- The core of a museum figure's upper arm, joining the shoulder joint to the elbow joint.
- Datum: the shoulder pin's axis, measured along the arm.
- Both joints have sockets of 35.5 bore and 26 depth, with floors at 46 and 317.
- M5 countersunk screws enter from outside: two opposite at 59, and two opposite at 304, turned by 90°.
- Cover halves with 36 mm seats are held by M4 screws at 125 and 240, top and bottom, in line with the screws at 59.
- Worst load, with the arm caught while its hand is driven: 37 N m of bending at the shoulder end, or 18.5 N m of twist.
- The figure must stay light. Indoors. 12 needed each year.

Tube carries bending and twist for little mass, and a 36 mm stock size fits the covers as it comes. It doesn't fit the sockets, because drawn tube varies by some tenths. So each end is turned to 35.44 mm over 27 mm of length, which gives 0.06 mm of play in the 35.5 mm bore.

The screws choose the wall. They thread straight into the tube, since nobody can hold a nut inside it. A 5 mm wall leaves 4.7 mm under the seats, nearly six turns of M5, and the full 5 mm under the covers for M4.

At that wall the loads are small. 37 N m over a section modulus of 3,100 mm³ is 12 MPa at the seat. The twist of 18.5 N m puts about 520 N of shear on each of two screws.

The tube is 271 mm long, from socket floor to socket floor. Its eight holes are cross drilled and tapped in a jig.

CAD program (CadQuery, mm):

```python
"""Upper arm tube."""

import cadquery as cq

LEAD = 0.5  # lead-in chamfers
TUBE_D, TUBE_WALL, SOCKET = 36, 5, 26
TUBE_SEAT = 35.44
UPPER_ARM = 363
ARM_JOINT = dict(neck=40, long=32)
UPPER_COVER = (125, 240)

socket_end = ARM_JOINT["neck"] + ARM_JOINT["long"]
tube_start = socket_end - SOCKET
ARM_SCREW = socket_end - SOCKET / 2

# With a turned seat at each end
start, end = tube_start, UPPER_ARM - tube_start
r, seat = TUBE_D / 2, TUBE_SEAT / 2
first, second = start + SOCKET + 1, end - SOCKET - 1
tube = (
    cq.Workplane("XY")
    .polyline([
        (start, r - TUBE_WALL),
        (start, seat - LEAD),
        (start + LEAD, seat),
        (first, seat),
        (first + LEAD, r),
        (second - LEAD, r),
        (second, seat),
        (end - LEAD, seat),
        (end, seat - LEAD),
        (end, r - TUBE_WALL),
    ])
    .close()
    .revolve(360, (0, 0, 0), (1, 0, 0))
)

# Socket screws, upright at one end and sideways at the other
upright = cq.Workplane("XY").center(ARM_SCREW, 0).circle(5 / 2).extrude(TUBE_D, both=True)
sideways = cq.Workplane("XZ").center(UPPER_ARM - ARM_SCREW, 0).circle(5 / 2).extrude(TUBE_D, both=True)

# Cover screws
covers = (
    cq.Workplane("XY")
    .pushPoints([(x, 0) for x in UPPER_COVER])
    .circle(4 / 2)
    .extrude(TUBE_D, both=True)
)

result = tube.cut(upright).cut(sideways).cut(covers)
```
